Two of these discs, driven by cranks, roll inside a ring of pins and turn a robot reducer's output. Positions are from the disc's centre, angles from the crank line.

- Forty pins, 6 mm, on a 128 mm circle, each in a housing groove 0.002 mm wider. The disc orbits by 1.3 mm and must turn back by a fortieth of a turn for each turn of the cranks against it.
- Two cranks at 36 mm radius, each with 14 rollers of 5 mm on a 26 mm eccentric, running directly in the disc.
- Six posts on an 85 mm circle: 20 mm at 90 and 270 degrees; 21 mm at 50, 130, 230 and 310, flattened 9.3 mm from centre toward the cranks.
- Both discs share a 20 mm space, half a turn apart, and should be one piece number.
- Grease passes through the middle.
- Peak 515 N m a disc, 1.0 kN on a pin.
- 12,000 a year.

One lobe fewer than the pins gives the step, so there are 39. That number is odd, and the same disc turned half round fits as the second.

Rollers and pins run directly on it, so it is 16MnCr5, forged, turned, milled and case-hardened. Faces, crank bores and flanks are then ground. Each lobe root has a relief 0.6 mm deep where the wheel runs out.

At 9.9 mm thick, two discs leave 0.2 mm in their space. Only the rim outside 114 mm is ground on the faces; the middle lies 0.3 mm lower.

The windows clear the posts by 2 mm, and by 0.7 mm in orbit. The flats on four of them widen the web beside the 36 mm crank bores from 3.2 to 4.3 mm. A 30 mm centre hole passes the grease.

The model, in CadQuery:

```python
"""Cycloid disc. Its flanks are ground after hardening, from the crank bores, together with its twin's."""

from math import cos, hypot, pi, radians, sin
import cadquery as cq

PIN_COUNT = 40
LOBES = PIN_COUNT - 1
PIN_CIRCLE_D = 128
PIN_D = 6  # picked in classes of 0.002 to set the mesh
ECCENTRICITY = 1.3
LOBE_EQUIDISTANT = -0.003  # with the shift and the grooves' play, 0.003 at the driving flanks and 0.006 at the tips
LOBE_SHIFT = -0.008
LOBE_RELIEF_D = 5  # in each root, where the wheel that grinds the flanks runs out
LOBE_RELIEF_DEPTH = 0.6
CRANK_RADIUS = 36
CENTRE_HOLE_D = 30
CHAMFER = 0.5
EDGE_BREAK = 0.3
POST_CIRCLE_D = 85
POST_SPREAD = 40
DISC_THICKNESS = 9.9
DISC_RECESS_D = 114
DISC_RECESS_DEPTH = 0.3
DISC_BORE_D = 36
ROUND_WINDOW_D = 24
FLAT_WINDOW_D = 25
WINDOW_FLAT = 11.3  # from the window's centre
WINDOW_FLAT_TILT = 10
WINDOW_CORNER = 7


def polar(radius, angle):
    return radius * cos(radians(angle)), radius * sin(radians(angle))


CRANK_PLACES = [(CRANK_RADIUS, 0), (-CRANK_RADIUS, 0)]
DOWEL_ANGLES = [90, 270]
SCREW_ANGLES = [angle + side * POST_SPREAD for angle in DOWEL_ANGLES for side in (-1, 1)]
DOWEL_PLACES = [polar(POST_CIRCLE_D / 2, angle) for angle in DOWEL_ANGLES]
SCREW_PLACES = [polar(POST_CIRCLE_D / 2, angle) for angle in SCREW_ANGLES]
FLAT_ANGLES = [angle + 180 - side * WINDOW_FLAT_TILT for angle in DOWEL_ANGLES for side in (-1, 1)]


def lobe_point(share):
    """A point of the disc's outline; share counts lobes from the root on +x."""
    turn = 2 * pi * share / LOBES
    radius = PIN_CIRCLE_D / 2 + LOBE_SHIFT
    x = radius * cos(turn) - ECCENTRICITY * cos(PIN_COUNT * turn)
    y = radius * sin(turn) - ECCENTRICITY * sin(PIN_COUNT * turn)
    nx = radius * cos(turn) - ECCENTRICITY * PIN_COUNT * cos(PIN_COUNT * turn)
    ny = radius * sin(turn) - ECCENTRICITY * PIN_COUNT * sin(PIN_COUNT * turn)
    inward = (PIN_D / 2 + LOBE_EQUIDISTANT) / hypot(nx, ny)
    return x - inward * nx, y - inward * ny


LOBE_RELIEF_R = lobe_point(0)[0] - LOBE_RELIEF_DEPTH + LOBE_RELIEF_D / 2


def windows():
    """The disc's six windows."""
    flatted = (
        cq.Sketch()
        .circle(FLAT_WINDOW_D / 2)
        .push([(WINDOW_FLAT + FLAT_WINDOW_D / 2, 0)])
        .rect(FLAT_WINDOW_D, FLAT_WINDOW_D, mode="s")
        .reset()
        .vertices(">X")
        .fillet(WINDOW_CORNER)
        .reset()
    )
    flat_window = cq.Workplane("XY").placeSketch(flatted).extrude(DISC_THICKNESS)
    pattern = cq.Workplane("XY").pushPoints(DOWEL_PLACES).circle(ROUND_WINDOW_D / 2).extrude(DISC_THICKNESS)
    for (x, y), angle in zip(SCREW_PLACES, FLAT_ANGLES):
        pattern = pattern.union(flat_window.rotate((0, 0, 0), (0, 0, 1), angle).translate((x, y, 0)))
    return pattern


def bored(diameter, bottom, top, lead=CHAMFER):
    """A through hole between two faces, chamfered at both."""
    return (
        cq.Workplane("XZ")
        .polyline([
            (0, bottom),
            (diameter / 2 + lead, bottom),
            (diameter / 2, bottom + lead),
            (diameter / 2, top - lead),
            (diameter / 2 + lead, top),
            (0, top),
        ])
        .close()
        .revolve(360, (0, 0, 0), (0, 1, 0))
    )


shares = [k / 24 - 0.13 * sin(pi * k / 12) for k in range(25)]
outline = cq.Workplane("XY")
for lobe in range(LOBES):
    outline = outline.spline([lobe_point(lobe + share) for share in shares])

reliefs = (
    cq.Workplane("XY")
    .polarArray(LOBE_RELIEF_R, 0, 360, LOBES)
    .circle(LOBE_RELIEF_D / 2)
    .extrude(DISC_THICKNESS)
)
disc = outline.wire().extrude(DISC_THICKNESS).cut(reliefs)
disc = disc.faces("|Z").edges().chamfer(EDGE_BREAK)  # leads the ring pins in
disc = disc.cut(windows())

# Only the rim is ground
recess = cq.Workplane("XY").circle(DISC_RECESS_D / 2).extrude(DISC_RECESS_DEPTH, both=True)
disc = disc.cut(recess).cut(recess.translate((0, 0, DISC_THICKNESS)))

disc = disc.cut(bored(CENTRE_HOLE_D, DISC_RECESS_DEPTH, DISC_THICKNESS - DISC_RECESS_DEPTH))
crank_bore = bored(DISC_BORE_D, DISC_RECESS_DEPTH, DISC_THICKNESS - DISC_RECESS_DEPTH, EDGE_BREAK)
for x, y in CRANK_PLACES:
    disc = disc.cut(crank_bore.translate((x, y, 0)))

result = disc
```
